The lift's long arm is too long for one sheet part, so two aluminium channels are butted end to end. Each joint gets two straps inside the channel: one along the middle of the web, one under the upper flange.

The channel is 25.4 mm deep with 14 mm flanges, 1.2 mm thick, with an inside bend radius of 1.2 mm. All holes are 4.6 mm square and 12.7 mm apart, for No. 8-32 screws. On the web's centreline the nearest holes lie 12.7 mm either side of the seam. On the flange the screws sit at −19.05 and +6.35 mm from the seam, 7.6 mm from the web's outer face.

With the lift stalled against its top stop, one strap may take 430 N along its length. Both positions should use the same part. 4,000 a year.

In both positions the two screws are 25.4 mm apart, so one strap with three holes at 12.7 mm fits either place. It is 38.1 mm long.

The flange decides the width. The bend ends 2.4 mm from the web's outer face and the hole row lies at 7.6 mm. A 12.7 mm strap would reach in to 1.25 mm and ride up on the bend. At 9.5 mm its edge is at 2.85 mm, so it lies flat, and it stays 1.65 mm inside the flange's free edge.

Beside a hole, (9.5 − 4.6) × 1.6 = 7.8 mm² is left. The 430 N make 55 MPa there, which 1.6 mm DC01 steel carries well below yield.

The strap is laser cut, with its four corners clipped, then tumbled and zinc plated.

The part in FreeCAD (millimetres):

```python
"""Splice strap."""

import FreeCAD as App
import Part
from FreeCAD import Vector

PITCH = 12.7
HOLE = 4.6  # square
DIAMOND = 3.4  # small holes of the plates, over corners
PLATE_T = 1.6
STRAP_W = 9.5


def flat(holes, width, thickness):
    """Bar about the origin, with its corners cut by the diamonds."""
    x, y, c = holes * PITCH / 2, width / 2, DIAMOND / 2
    outline = Part.makePolygon([
        Vector(-x + c, -y, 0), Vector(x - c, -y, 0),
        Vector(x, -y + c, 0), Vector(x, y - c, 0),
        Vector(x - c, y, 0), Vector(-x + c, y, 0),
        Vector(-x, y - c, 0), Vector(-x, -y + c, 0),
        Vector(-x + c, -y, 0),
    ])
    part = Part.Face(outline).extrude(Vector(0, 0, thickness))
    for i in range(holes):
        hole_x = (i - (holes - 1) / 2) * PITCH
        corner = Vector(hole_x - HOLE / 2, -HOLE / 2, -1)
        part = part.cut(Part.makeBox(HOLE, HOLE, thickness + 2, corner))
    return part


result = flat(3, STRAP_W, PLATE_T)
Part.show(result)
```
